Design the centre upright of a wall-hung vanity cabinet. Measure forward from the wall (f) and up from the cabinet's underside (z).

- Floor: top at z 18, with 8 mm holes 13 deep at f 51, 211, 371.
- Rear rails: f 0–18, z 18–118, hole at z 61; and f 12–30, z 290–390 but cut down to z 350 at the upright for the hangers' hooks, hole at z 333, with the wall rail behind it. Both run past.
- Fascia: rear face f 422, holes at z 333 and 372. A 1 mm strip covers the upright's front edge.
- Cross rails butt on both sides, 18 mm apart, with end holes 29 deep at f 391, z 275 and 350.
- Worktop bed: z 390.
- Runner screws: z 54; 37, 165, 325 behind f 422 on one face, 69, 197, 357 on the other.
- Hangers: one per face, six 4 × 16 screws each, alternating on a 20 mm grid, f 45–105, z 303–343.

Together the hangers carry 1.5 kN down and 1.7 kN forward. Damp room; 1,000 a year.

Everything in the cabinet's middle meets on this board, so the work is keeping its holes apart. It is 18 mm plywood, 421 deep and 372 high, routed in one outline.

Two rear notches let the rails run past. The lower one ends 6 mm above its rail, and the upper one, open at the top, starts 6 mm below its rail, so the cutter's 5 mm corner radius stays clear of the rail's square edge.

The hangers' 2.3 kN resultant falls on twelve screws, on average about 190 N each. The 2.8 mm pilots go right through, and the two faces use alternate grid points, so screws from opposite sides never meet. The runner screws are staggered in the same way.

The cross rails share two 8 mm through holes, so one 60 mm dowel joins both rails and the board: 18 mm here and 21 mm into each. Edge holes for floor and rear rails are 29 deep, those for the fascia 28 behind the 1 mm strip; all take 40 mm dowels.

CAD program (OpenSCAD, mm):

```openscad
// Divider. The wall is y = 0 and forward is -y, so y = -f; z counts from the cabinet's underside.

$fn = 96;

DEPTH = 440;
HEIGHT = 390;
BOARD = 18;
FASCIA_H = 75;
BAND = 1;
GRIP_H = 140;  // the cross rails: height, and setback from f 422
GRIP_SETBACK = 22;
RAIL_H = 100;  // rear rails and routed inside corners
ROUTED_R = 5;
CASE_D = DEPTH - BOARD;
GRIP_Y = GRIP_SETBACK + BOARD / 2 - CASE_D;
GRIP_Z = HEIGHT - GRIP_H;
RAIL_SETBACK = 12;  // the upper rail stands clear of the wall rail
RAILS = [[0, BOARD], [-RAIL_SETBACK, HEIGHT - RAIL_H]];  // y of the back and z of the lower edge
DOWEL_D = 8;
EDGE_DEEP = 29;
BOTTOM_DOWELS = [-371, -211, -51];
GRIP_DOWELS = [25, 100];
FASCIA_DOWELS = [18, 57];
MID_DOWEL = 43;  // between divider and rear rails
PILOT_D = 2.8;
LIP_Z = 368;
HANGER_Y = -RAIL_SETBACK - BOARD;
HANGER_HOLES = [
    for (hand = [0, 1]) [
        for (i = [0:3], k = [0:2])
            if ((i + k) % 2 == hand) [HANGER_Y - 15 - 20 * i, LIP_Z - 25 - 20 * k]
    ]
];  // screws from both sides of the divider miss each other
RUNNER_HOLE_Z = 36;
RUNNER_HOLES = [[37, 165, 325], [69, 197, 357]];
EPS = 0.01;

function pilots(hand) = concat(
    [for (y = RUNNER_HOLES[hand]) [y - CASE_D, BOARD + RUNNER_HOLE_Z]],
    HANGER_HOLES[hand]
);

// Side view: x is the part's y, y is its z.
module profile() {
    difference() {
        translate([BAND - CASE_D, BOARD])
            square([CASE_D - BAND, HEIGHT - BOARD]);

        for (rail = RAILS)
            translate([0, rail[1] + RAIL_H / 2])
                offset(r = ROUTED_R)
                    offset(delta = -ROUTED_R)
                        square([2 * (BOARD - rail[0]), RAIL_H + 2 * ROUTED_R + 2], center = true);

        for (up = GRIP_DOWELS)
            translate([GRIP_Y, GRIP_Z + up])
                circle(d = DOWEL_D);

        for (hand = [0, 1], p = pilots(hand))
            translate(p)
                circle(d = PILOT_D);
    }
}

// Blind hole from the origin along +z, open at the start.
module edge_dowel() {
    translate([0, 0, -EPS])
        cylinder(d = DOWEL_D, h = EDGE_DEEP + EPS);
}

difference() {
    rotate([90, 0, 90])
        linear_extrude(height = BOARD, center = true)
            profile();

    // bottom
    for (y = BOTTOM_DOWELS)
        translate([0, y, BOARD])
            edge_dowel();

    // back
    for (rail = RAILS)
        translate([0, rail[0] - BOARD, rail[1] + MID_DOWEL])
            rotate([90, 0, 0])
                edge_dowel();

    // front
    for (up = FASCIA_DOWELS)
        translate([0, -CASE_D, HEIGHT - FASCIA_H + up])
            rotate([-90, 0, 0])
                edge_dowel();
}
```
